- Front of a robot's welded stainless cabin, wiped with disinfectant: sealing face for two doors and mount for their locks. 200 a year.
- x from the middle, z above the floor.
- Cabin inside: x ±220, z 318.5 to 894. Spills must wipe out over the sill.
- Seal: a ring 10 wide, 2 outside the opening. The doors close 5.5 ahead.
- Hinge brackets pass through from x 236 outward, 33 high, at z 440.5 and 760.5. Stop pins with 9 mm heads go in from above at x 247.
- Bracket screws: x 238, 28 above and below each bracket's middle, driven from the front.
- Locks: x ±50, M3 at z 936 and 958; a 24 wide strike enters at z 902.
- At z 909: ejectors M8 at x ±180, switches M3 at x ±89 and ±111.
- Load: 100 N pull on a locked door.

One flat sheet of 1.5 mm stainless 304 does all this. It welds to a stainless cabin and withstands alcohol and peroxide disinfectants, and a single laser cut places seal, locks and hinge notches true to each other. Chlorine bleach pits 304 if it is left on, and must be wiped off with water.

The opening is 440 wide and starts at 318.5, flush with the floor, so a spill meets no step between the rounded corners. It ends at 880, which leaves a lintel for locks, ejectors and switches. A tab rises to 972 and carries the locks on its back.

The seal's outer edge lies at x 232. The hinge notches therefore stop at 233 and the screwdriver slots at 234, so the sealing face is unbroken. Shallower notches, 130 high, let the stop pins in.

The side bars are 28 mm wide, but only 13 mm at the hinges. The thin sheet under a 100 N pull on a locked door is the weak spot and must be tested.

CAD program (CadQuery, mm):

```python
"""Door frame. The cabin's front, seen from the front: y is the height above the floor, and z = 0 the sealing face, with the sheet behind it. Its lintel carries the locks, ejectors and switches; its edges are notched for the hinges and their stop pins, and for a straight driver to the hinges' screws."""

import cadquery as cq

BOTH = (1, -1)  # right, left
CORNERS = [(1, -1), (-1, -1), (1, 1), (-1, 1)]  # lower right, lower left, upper right, upper left
CLEAR = {3: 3.4, 4: 4.5, 5: 5.5, 6: 6.6, 8: 9}  # clearance holes, ISO 273 medium
SLOT_Z = (175, 232)
DOOR_X = 245
DOOR_Z = (280, 925)
JAMB_GAP = 3
HINGE_Z = (440, 760)
ARM_H = 22
HINGE_T = 4
HINGE_GAP = 25
HINGE_SCREW_Z = 28
LOCK_X = 50
LOCK_Z = (912, 967)
LOCK_SCREW_Z = (936, 958)
STRIKE_Z = 901
LINTEL_Z = 909
EJECTOR_X = 180
SWITCH_X = 100
SWITCH_SCREW_X = 11
DECK_Z = SLOT_Z[1]
DECK_T = 5
DECK_TOP = DECK_Z + DECK_T
PROFILE = 30
POST_X = 238
CABIN_X = 220
CABIN_FLOOR_T = 1.5
RAIL_SPACER = (25, 8.4, 20)
FRAME_T = 1.5
OPENING_TOP = 880
OPENING_R = (30, 15)
CABIN_Z = DECK_TOP + 2 * PROFILE + RAIL_SPACER[2]
OPENING = (CABIN_X, CABIN_Z + CABIN_FLOOR_T, OPENING_TOP)  # flush with the floor, so that a spill is wiped straight out
HINGE_LIFT = (HINGE_GAP - ARM_H) / 2 - 1  # of a bracket's middle over its arm's, whose lower bush rests on the lower leaf
SWITCH_SCREWS = [(SWITCH_X + s * SWITCH_SCREW_X, LINTEL_Z) for s in BOTH]


def plates(points, width, height):
    return cq.Workplane("XY").pushPoints(points).rect(width, height).extrude(-FRAME_T)


def rounded(points, width, height, r):
    return plates(points, width, height).edges("|Z").fillet(r)


def opening():
    x, low, high = OPENING
    return (
        plates([(0, (low + high) / 2)], 2 * x, high - low)
        .edges("|Z and <Y").fillet(OPENING_R[0])
        .edges("|Z and >Y").fillet(OPENING_R[1])
    )


half = DOOR_X + JAMB_GAP
height = DOOR_Z[1] - DOOR_Z[0] + 20
hinges = [(s * half, z) for s in BOTH for z in HINGE_Z]

result = (
    rounded([(0, DOOR_Z[0] - 12 + height / 2)], 2 * half, height, 5)
    .union(rounded([(0, LOCK_Z[1] + 5 - 60 / 2)], 2 * LOCK_X + 50, 60, 5))
    .cut(opening())
    .cut(rounded(hinges, 30, HINGE_GAP + 2 * HINGE_T + 5, 2))
    .cut(rounded(hinges, 12, 130, 2))
    .cut(rounded([(s * LOCK_X, STRIKE_Z + 1) for s in BOTH], 32, 8, 2))
    .pushPoints([(s * half, z + HINGE_LIFT + a * HINGE_SCREW_Z) for s, a in CORNERS for z in HINGE_Z])
    .slot2D(2 * (half - POST_X) + 8, 8)
    .cutBlind(-FRAME_T)
    .pushPoints([(s * EJECTOR_X, LINTEL_Z) for s in BOTH])
    .circle(4.2)
    .cutBlind(-FRAME_T)
    .pushPoints([(s * LOCK_X, z) for s in BOTH for z in LOCK_SCREW_Z] + [(s * x, z) for s in BOTH for x, z in SWITCH_SCREWS])
    .circle(CLEAR[3] / 2)
    .cutBlind(-FRAME_T)
)
```
